Four of these stand on a lift plate in vacuum at 0.001 mbar and carry a 300 mm wafer by its edge, touching only its outer 3 mm and leaving a robot blade at least 8 mm between wafer and plate. Each stands in a pocket in the plate's face, 18.2 mm long radially, 12.2 mm wide and 2 mm deep, with 2.5 mm corners, centred 154 mm from the wafer's axis; an M4 thread, 8 mm deep, opens in the pocket's floor 3.5 mm further out. The wafer weighs about 0.13 kg and arrives slightly off centre, the temperature is −5 to 60 °C, grease and zinc are barred, and 480 pieces are needed a year.

The load is a third of a newton a post, so contact with the wafer decides the design. PEEK is softer than silicon, gives off little gas in vacuum and leaves no metal on the edge. At 480 a year it is milled from stock, without a mould.

The ledge is 10 mm above the plate, 2 mm more than the blade needs. It runs from 148 to 150.5 mm radius, so a centred wafer rests on its outer 2 mm and one pushed against a post on 2.5 mm. Further in, the post drops 1 mm to stay off the wafer.

The wall behind the ledge makes a 301 mm pocket. Its upper 4 mm lean back 15°, which opens the pocket to 303.1 mm and catches a wafer up to 1.5 mm off centre.

The 18 × 12 mm foot fits the plate's pocket, so one M4 screw is enough. Its head sits in a 7 mm deep counterbore, below the tip and outside the wafer's edge.

The model, in FreeCAD:

```python
"""Wafer post, drawn upside down: its tip is at z = 0, its foot ends at z = 17, and +x points away from the wafer's axis."""

from math import radians, tan

import FreeCAD as App
import Part
from FreeCAD import Vector

CLEAR = {4: 4.5, 5: 5.5, 6: 6.6, 16: 17.5}
COUNTERBORE = {4: (8, 7), 5: (10, 5.5), 6: (11, 6.5)}
POST_H = 15
POST_L = 18
POST_W = 12
POST_CORNER = 2.5
POST_R = 154
WAFER_POCKET, LEDGE_H, LEDGE_W, LEDGE_RELIEF = 301, 5, 2.5, 1  # a centred wafer is touched only on its outer 2 mm
POST_LEAD, POST_LEAD_ANGLE, POST_IN, POST_SCREW_AT = 4, 15, 2, 3.5
LEDGE_X = WAFER_POCKET / 2 - POST_R

post = Part.makeBox(POST_L, POST_W, POST_H + POST_IN, Vector(-POST_L / 2, -POST_W / 2, 0))
post = post.makeFillet(POST_CORNER, [e for e in post.Edges if e.BoundBox.ZLength > POST_H])

# ledge, with a lead-in that centres the wafer
points = [(-POST_L, 0), (LEDGE_X + POST_LEAD * tan(radians(POST_LEAD_ANGLE)), 0), (LEDGE_X, POST_LEAD),
          (LEDGE_X, LEDGE_H), (LEDGE_X - LEDGE_W, LEDGE_H), (LEDGE_X - LEDGE_W, LEDGE_H + LEDGE_RELIEF),
          (-POST_L, LEDGE_H + LEDGE_RELIEF)]
outline = Part.makePolygon([Vector(x, -POST_W, z) for x, z in points + points[:1]])
ledge = Part.Face(outline).extrude(Vector(0, 2 * POST_W, 0))
post = post.cut(ledge)

screw_at = Vector(POST_SCREW_AT, 0, 0)
hole = Part.makeCylinder(CLEAR[4] / 2, POST_H + POST_IN, screw_at)
counterbore = Part.makeCylinder(COUNTERBORE[4][0] / 2, COUNTERBORE[4][1], screw_at)
post = post.cut(hole.fuse(counterbore)).removeSplitter()

result = post
Part.show(result)
```
